- Needed: 400 a year, for the base joint of a robot arm. The wheel takes the motor's drive to the input of a 36:1 reducer.
- Datum: the reducer's hub face, 62 mm across, heights upward.
- On the hub: a 42 mm pilot, 6 mm high, and four M4 threads, 4.9 mm deep, on a 53 mm circle.
- The pinion has 24 teeth, module 1.25, 20° pressure angle. Its teeth span -1 to 11 mm, and its axis is 65 mm from the wheel's.
- The joint peaks at 245 N m, so the wheel carries 245 / 36 = 6.8 N m. It turns at up to 1,200 rpm, both ways, in grease.
- The room is 110 mm across, with its ceiling at 17 mm.

The centre distance sets the tooth count: 2 × 65 / 1.25 - 24 = 80 teeth, 102.5 mm over the tips. That leaves 3.75 mm to the wall.

The load is light. At the 50 mm pitch radius it is 6.8 / 0.05 = 136 N, or about 136 / (10 × 1.25 × 0.4) = 27 MPa at the tooth root. Wear matters more, hence 42CrMo4.

The wheel is 10 mm wide, so the pinion overlaps it by 1 mm at each end and small height errors don't narrow the contact. M4 heads on top reach 14 mm, under the ceiling.

It is a plain disc, which lets the hob run straight through. The blank is hobbed on its 42 mm bore, the same surface that centres it on the hub. The teeth are thinned by 0.08 mm for running play.

CAD program (FreeCAD, mm):

```python
"""J1 wheel."""

import math
import FreeCAD as App
import Part
from FreeCAD import Vector

CLEAR = {2.5: 2.9, 3: 3.4, 4: 4.5, 5: 5.5, 6: 6.6, 8: 9}  # ISO 273 medium
LEAD = 0.5  # lead-in chamfer
UNIT1 = {"pilot": 42, "gear_circle": 53}
MODULE = 1.25
WHEEL_TEETH = 80
BACKLASH = 0.08
WHEEL_WIDE = 10


def ring(d, count, start=0):
    angles = [math.radians(start + 360 * k / count) for k in range(count)]
    return [Vector(d / 2 * math.cos(a), d / 2 * math.sin(a), 0) for a in angles]


def turned(profile):
    """Revolves (diameter, z) corners about z."""
    points = [Vector(d / 2, 0, z) for d, z in profile]
    face = Part.Face(Part.makePolygon(points + points[:1]))
    return face.revolve(Vector(0, 0, 0), Vector(0, 0, 1), 360)


def spur(teeth, turn):
    """Involute teeth of 20 degrees; turn: the first tooth's angle from +x, in pitches."""
    pitch, press = MODULE * teeth / 2, math.radians(20)
    base, root, tip = pitch * math.cos(press), pitch - 1.25 * MODULE, pitch + MODULE

    def involute(a):
        return math.tan(a) - a

    def half(r):
        return (math.pi * MODULE / 2 - BACKLASH) / (2 * pitch) + involute(press) - involute(math.acos(min(base / r, 1)))

    def at(r, a):
        return Vector(r * math.cos(a), r * math.sin(a), 0)

    def flank(points):
        curve = Part.BSplineCurve()
        curve.interpolate(points)
        return curve.toShape()

    radii, step = [root + (tip - root) * k / 4 for k in range(5)], 2 * math.pi / teeth
    edges = []
    for k in range(teeth):
        a = (k + turn) * step
        edges += [
            flank([at(r, a - half(r)) for r in radii]),
            Part.Arc(at(tip, a - half(tip)), at(tip, a), at(tip, a + half(tip))).toShape(),
            flank([at(r, a + half(r)) for r in reversed(radii)]),
            Part.LineSegment(at(root, a + half(root)), at(root, a + step - half(root))).toShape(),
        ]
    return Part.Face(Part.Wire(edges))


wheel = spur(WHEEL_TEETH, 0).extrude(Vector(0, 0, WHEEL_WIDE))
pilot = UNIT1["pilot"]
bore = turned([
    (0, 0),
    (pilot + 2 * LEAD, 0),
    (pilot, LEAD),
    (pilot, WHEEL_WIDE - LEAD),
    (pilot + 2 * LEAD, WHEEL_WIDE),
    (0, WHEEL_WIDE),
])
holes = [Part.makeCylinder(CLEAR[4] / 2, WHEEL_WIDE, p) for p in ring(UNIT1["gear_circle"], 4)]

result = wheel.cut([bore] + holes)
Part.show(result)
```
